- Lines a screw hole in the rubber mount of a model-car servo, so that the screw neither cuts nor crushes the rubber.
- Datum: the mount's underside, on the hole's axis.
- Rubber: 4.9 mm thick, hole 3.1 mm, its lower edge rounded to 0.4 mm. The next hole is 10 mm away.
- Screw: 3 mm, from above, with its head on the mount's top.
- The car's plate bears from below.
- Load from the steering at stall: about 23 N across the hole and 33 N along it, with shocks in crashes.
- It goes in by hand from below and has to stay there while the servo is off the car.
- Splashes and grit.
- 120,000 a year.

At 120,000 a year a thin flanged tube is best drawn from strip, and brass C260 draws well and does not rust. The strip is 0.2 mm thick.

The bore is 3.1 mm for the screw, so the barrel is 3.5 mm outside. That is 0.4 mm larger than the hole, and the rubber's grip holds the eyelet in place.

A 3.0 mm bore would leave a full-size 3 mm screw no play, and one that comes out slightly small would jam it. So the bore is held to 3.1 mm within 0.05 mm either way, which leaves the screw at least 0.05 mm. The barrel still goes in past the rubber's rounded edge, which is 3.9 mm wide at its mouth.

The flange is 5.2 mm across and spreads the load on rubber and plate. Its outer bend has the 0.4 mm radius of the rubber's edge.

The length is 4.9 mm with the flange, so the barrel ends 0.2 mm below the mount's top. The screw head squeezes the rubber by that much and then stops on brass. The barrel's section is only 2.1 mm²: 33 N is just 16 MPa, but the screw must be tightened lightly.

The part in build123d (millimetres):

```python
"""Eyelet, barrel up; the origin lies at the flange's underside, 0.2 mm below the mount's underside."""

from build123d import *

EYELET_BORE = 3.1  # within 0.05 either way, so that a full-size 3 mm screw has play
EYELET_T = 0.2
EYELET_L = 4.9
EYELET_FLANGE = 5.2
EYELET_BEND = 0.4


def eyelet_face(offset):
    """Flange, bend and barrel of an eyelet, offset outward from its inside."""
    wall = EYELET_BORE / 2 + offset
    with BuildLine() as face:
        FilletPolyline((EYELET_FLANGE / 2, offset), (wall, offset), (wall, EYELET_L), radius=EYELET_BEND + EYELET_T - offset)
    return face.line.edges()


with BuildPart() as part:
    with BuildSketch(Plane.XZ):
        with BuildLine():
            add([*eyelet_face(0), *eyelet_face(EYELET_T)])
            Line((EYELET_FLANGE / 2, 0), (EYELET_FLANGE / 2, EYELET_T))
            Line((EYELET_BORE / 2, EYELET_L), (EYELET_BORE / 2 + EYELET_T, EYELET_L))
        make_face()
    revolve(axis=Axis.Z)

result = part.part
```
